Design the body of a dry electronics housing for a subsea vehicle, which works at 800 m and is to be sized for 10 MPa outside and ordinary air within. Inside slides a tray 700 mm long and 152 mm wide, whose lower edges lie 37 mm below the axis; each end takes a flat cap that enters 22 mm on an O-ring in a 172 mm seat and is held by four M6 screws on a 186 mm circle. Saddles made for a 200 mm diameter hold the body 50 and 610 mm from one end, and six are needed a year.

The tray's lower corners need a bore of 2 × √(76² + 37²) = 169 mm, so I make it 170 mm. With the saddles' 200 mm outside, the wall is 15 mm.

At 10 MPa the hoop stress inside is 2 × 10 × 100² / (100² − 85²) = 72 MPa, and 77 MPa at the seats, well below what 6061-T6 yields at. A long tube of this wall buckles only near 80 MPa of pressure.

It is turned from thick tube and hard-anodised against the sea. Each end is bored to 172 mm for 25 mm, slightly larger than the rest, so the seat is cut true. Its mouth opens by 1 mm all round, so the O-ring isn't cut as it enters.

Tray and both caps take 744 mm of length; 800 mm leaves 56 mm spare. Four M6 holes in each end face have 18 mm of thread.

The part in FreeCAD (millimetres):

```python
"""Pod tube."""

import math
import FreeCAD as App
import Part
from FreeCAD import Vector

Z = Vector(0, 0, 1)
COARSE = {3: 0.5, 4: 0.7, 5: 0.8, 6: 1, 8: 1.25, 10: 1.5, 12: 1.75, 16: 2, 20: 2.5}
LEAD_IN = 1
POD_D = 200
POD_BORE = 170
POD_SEAT = 172
POD_L = 800
POD_SPIGOT = 22
POD_PCD = 186


def tapped(at, along, size, length):
    """A tapped hole for a metric size."""
    pitch = COARSE[size]
    return at, along, round(size - pitch + 0.01, 1), round(length + 3 * pitch, 1), size, length


def polar(radius, angle, z=0):
    return Vector(radius * math.cos(math.radians(angle)), radius * math.sin(math.radians(angle)), z)


def bolt_circle(d, count, z=0, first=45):
    return [polar(d / 2, first + 360 * k / count, z) for k in range(count)]


def revolved(points):
    """Revolves (radius, z) corners about z."""
    corners = [Vector(u, 0, v) for u, v in points]
    side = Part.Face(Part.makePolygon(corners + corners[:1]))
    return side.revolve(Vector(0, 0, 0), Z, 360)


def drill(shape, holes):
    """Cuts the holes of a table, each with its drill's point; threads are plain at the major diameter."""
    cutters = []
    for at, along, d, depth, major, thread in holes:
        r = d / 2
        cutter = revolved([(0, -1), (major / 2, -1), (major / 2, thread), (r, thread), (r, depth), (0, depth + 0.6 * r)])
        cutter.Placement = App.Placement(at, App.Rotation(Z, along))
        cutters.append(cutter)
    return shape.cut(cutters)


POD_TUBE_HOLES = [tapped(p, way, 6, 18) for z, way in ((0, Z), (POD_L, -Z)) for p in bolt_circle(POD_PCD, 4, z)]


def make_pod_tube():
    seat, bore, depth = POD_SEAT / 2, POD_BORE / 2, POD_SPIGOT + 3
    tube = revolved([
        (seat + LEAD_IN, 0),
        (POD_D / 2, 0),
        (POD_D / 2, POD_L),
        (seat + LEAD_IN, POD_L),
        (seat, POD_L - 3),
        (seat, POD_L - depth),
        (bore, POD_L - depth - 2),
        (bore, depth + 2),
        (seat, depth),
        (seat, 3),
    ])
    return drill(tube, POD_TUBE_HOLES)


result = make_pod_tube()
Part.show(result)
```
